A stepper motor turns the lift shaft of a wafer robot through a clamp coupling. This part holds the motor on the frame's bottom deck, in line with the shaft.
- Datum: the shaft's axis is x 0, z 0. The motor's mounting face is y 0, with the motor behind it (+y), mm.
- Motor: size 23, 56.4 square, 0.49 kg, 0.6 N m. Pilot 38.1 across, four holes on a 47.14 square for M4 screws that reach 7 past the face.
- Deck: top at z −30, M4 clearance holes at x ±14, and 3 mm dowels standing 4 proud at x ±7.5, all at y −4.
- Coupling: 19 across, from y −35 to −10. When the belt is changed it must come out rearward once the motor is off.
- Cable tie base: M3 screw at x 12, y −4, on top at z 28.
- A drum of radius 66 moves vertically about x −78, y −54. The cover's inside is at x 34.5.
- Cleanroom, 18 to 28 °C; 100 units a year.

An upright plate on the deck is enough, because the loads are small: the motor's 0.6 N m puts 600 / 28 = 21 N on foot screws 28 mm apart. What counts is that the motor stays in line with the shaft. Two dowels in the deck see to that, one in a hole and one in a slot that takes up their pitch error.

The plate is milled from 6061-T6 aluminium, 56 mm wide, 58 mm high and 8 mm thick, then tumbled and anodised gold. The thickness leaves 2 mm of wall on each side of the M4 threads in its foot, and 2 mm to the coupling. At this width the front corner passes the drum with 1.9 mm to spare.

The pilot's bore is 38.2 mm, 0.1 mm over the pilot, with a lead-in on the motor's side. It runs right through, so the 19 mm coupling can be drawn out while the bracket stays in place. The motor's four M4 threads also go through.

CAD program (CadQuery, mm):

```python
"""Motor bracket."""

import math
import cadquery as cq

PITCH = {2: 0.4, 3: 0.5, 4: 0.7, 5: 0.8, 8: 1.25}
SIZE23_PILOT = 38.1
SIZE23_HOLES = 47.14
LEAD_IN = 0.5
PIN_PLAY = 0.03
PILOT_PLAY = 0.1
PIN_SLOT = 1.5
DECK_T = 8
DRIVE_X = 78
DRIVE_H = 30
CHEEK_T = 8
BRACKET_W = 56
BRACKET_PINS = 15
BRACKET_SPAN = 28
DRIVE_TIE_X = 90
TIE_FOOT = 1.5


def drilled(d, depth, drill_d, drill_depth):
    """A blind hole up from the origin, with the drill's end below it."""
    return (
        cq.Workplane("XZ")
        .polyline([
            (0, 0),
            (d / 2, 0),
            (d / 2, depth),
            (drill_d / 2, depth),
            (drill_d / 2, drill_depth),
            (0, drill_depth + 0.3 * drill_d),
        ])
        .close()
        .revolve(360, (0, 0), (0, 1))
    )


def thread(m, reach):
    """A blind tapped hole for a screw that goes in by reach."""
    depth = math.ceil(2 * (reach + 1.5 * PITCH[m])) / 2
    return drilled(m, depth, m - PITCH[m], depth + 2 * PITCH[m])


def reaming_drill(d):
    return math.floor(10 * d - 0.99) / 10


def reamed(d, depth):
    """A blind reamed hole, with the drill's end below it."""
    return drilled(d, depth, reaming_drill(d), depth + 1)


part = (
    cq.Workplane("XY")
    .box(BRACKET_W, CHEEK_T, DRIVE_H + BRACKET_W / 2, centered=(True, False, False))
    .translate((0, -CHEEK_T, -DRIVE_H))
)

# NEMA 23 pilot
part = part.faces(">Y").workplane(origin=(0, 0, 0)).hole(SIZE23_PILOT + PILOT_PLAY)
part = part.faces(">Y").edges("%CIRCLE").chamfer(LEAD_IN)

# Lift motor screws, M4
part = (
    part.faces(">Y").workplane(origin=(0, 0, 0))
    .rarray(SIZE23_HOLES, SIZE23_HOLES, 2, 2)
    .hole(4)
)

# Motor bracket screws, M4 x 16, up through the deck
bracket_thread = thread(4, 16 - DECK_T)
for x in (-BRACKET_SPAN / 2, BRACKET_SPAN / 2):
    part = part.cut(bracket_thread.translate((x, -CHEEK_T / 2, -DRIVE_H)))

# Drive tie screw, M3 x 6, from above
tie_thread = thread(3, 6 - TIE_FOOT).rotate((0, 0, 0), (1, 0, 0), 180)
part = part.cut(tie_thread.translate((DRIVE_TIE_X - DRIVE_X, -CHEEK_T / 2, BRACKET_W / 2)))

# A hole for the first dowel, and for the second a slot that takes up the error in their pitch
pin_d, pin_depth = 3 + PIN_PLAY, 4 + 1
part = part.cut(reamed(pin_d, pin_depth).translate((-BRACKET_PINS / 2, -CHEEK_T / 2, -DRIVE_H)))
slot = (
    cq.Workplane("XY", origin=(BRACKET_PINS / 2, -CHEEK_T / 2, -DRIVE_H))
    .slot2D(PIN_SLOT * 3 + PIN_PLAY, pin_d)
    .extrude(pin_depth)
)
part = part.cut(slot)

result = part
```
